- Joins a robot's upper arm tube to the port of a joint; one at each end of the tube, 100 a year.
- Datum: the port's face, on the common axis; z runs toward the tube, in mm.
- Port: bore 106, 12.5 deep, 116 outside, with eight countersunk M4 holes spaced evenly round it at z −6.
- A rubber band sits on the port and covers those screws. It is 120 outside and ends at z 6.7; its lip, 114.8 bore, needs a still surface from z 6.1.
- Tube: 90 outside, 3 wall, aluminium, starting at z 28.
- A 6 mm cable harness passes through.
- Load: 190 N m bending at peak.
- Outdoors, in rain.

The piece steps from a 106 mm bore down to a 90 mm tube, and everything on it is round. So it is turned from thick 6061-T6 tube, which welds to the arm tube.

At the tube, a 12 mm lap with 0.15 mm of play a side centres the weld. Bending gives the tube only 190 N m / 17.3 cm³ = 11 MPa, so metal softened by the weld is strong enough. The spigot is finished and tapped after welding, because heat would spoil its fit.

The spigot is 105.9 mm across and 12 long, with a wall of nearly 14 mm for eight M4 threads. Each screw sees about 2 × 190 / (8 × 0.053) = 0.9 kN in shear.

A 115.4 mm land presses the band's lip out by 0.3 mm. Behind it a 120 mm collar continues the band's outside, then slopes down to the tube. The bore is 78 mm throughout.

The part in OpenSCAD (millimetres):

```openscad
// Upper arm end.

$fn = 180;

PITCH = 0.7;  // of the M4 thread
LEAD = 0.5;  // lead-in chamfer of bores, pilots and shaft ends
SPIGOT_SLIP = 0.06;
UPPER_R = 45;
TUBE_WALL = 3;
TUBE_LAP = 12;
LAP_PLAY = 0.15;
UPPER_STUB = 28;

// Large joint
r = 60;
spigot = 12;
spigot_r = 53;
m = 4;
count = 8;
radial = 12;

BAND_T = 2;
BAND_GRIP = 0.6;
port_r = r - BAND_T;

function unit(v) = v / norm(v);

// Points from angle "from" through "sweep" round centre c.
function arc(c, size, from, sweep, steps = 8) =
    [for (i = [0:steps]) c + size * [cos(from + sweep * i / steps), sin(from + sweep * i / steps)]];

// Corner p, with unit vectors a and b towards its neighbours.
function corner(p, a, b, size) =
    size == 0 ? [p] :
    size < 0 ? [p - a * size, p - b * size] :
    let (half = acos(a * b) / 2,
         c = p + unit(a + b) * size / sin(half),
         first = p + a * size / tan(half) - c)
    arc(c, size, atan2(first[1], first[0]), sign(cross(b, a)) * (180 - 2 * half));

// Points through corners [u, v]; a third value rounds the corner, or chamfers it if negative.
function outline(corners) =
    let (n = len(corners), points = [for (c = corners) [c[0], c[1]]])
    [for (k = [0:n - 1])
        let (p = points[k],
             a = unit(points[(k + n - 1) % n] - p),
             b = unit(points[(k + 1) % n] - p))
        each corner(p, a, b, len(corners[k]) > 2 ? corners[k][2] : 0)];

// A blind thread, drilled three pitches deeper.
module tap(m, depth) {
    core = (m - PITCH) / 2;
    foot = -depth - 3 * PITCH;
    rotate_extrude($fn = 48)
        polygon([[0, 0], [m / 2, 0], [m / 2, -depth], [core, -depth],
                 [core, foot], [0, foot - core * tan(20)]]);
}

// The radial screws of a coupling, z along it.
module spigot_holes(z) {
    for (k = [0:count - 1])
        rotate([0, 0, 180 / count + 360 * k / count])
            translate([spigot_r, 0, z])
                rotate([0, 90, 0])
                    tap(m, radial + spigot_r - port_r + 1.5);
}

// Plugs into a port at z = 0 and into a tube of radius UPPER_R at z = UPPER_STUB.
module tube_end() {
    plug = spigot_r - SPIGOT_SLIP;
    lap = UPPER_R - TUBE_WALL - LAP_PLAY;
    bore = UPPER_R - TUBE_WALL - 3;
    land = port_r - BAND_GRIP / 2;  // under a band's lip, which stands still here

    difference() {
        rotate_extrude()
            polygon(outline([
                [bore, -spigot, -LEAD],
                [plug, -spigot, -LEAD],
                [plug, 0],
                [land, 0],
                [land, 7],
                [r, 7],
                [r, 10, 2],
                [UPPER_R, 19, 6],
                [UPPER_R, UPPER_STUB],
                [lap, UPPER_STUB],
                [lap, UPPER_STUB + TUBE_LAP, -LEAD],
                [bore, UPPER_STUB + TUBE_LAP, -LEAD]
            ]));
        spigot_holes(-spigot / 2);
    }
}

tube_end();
```
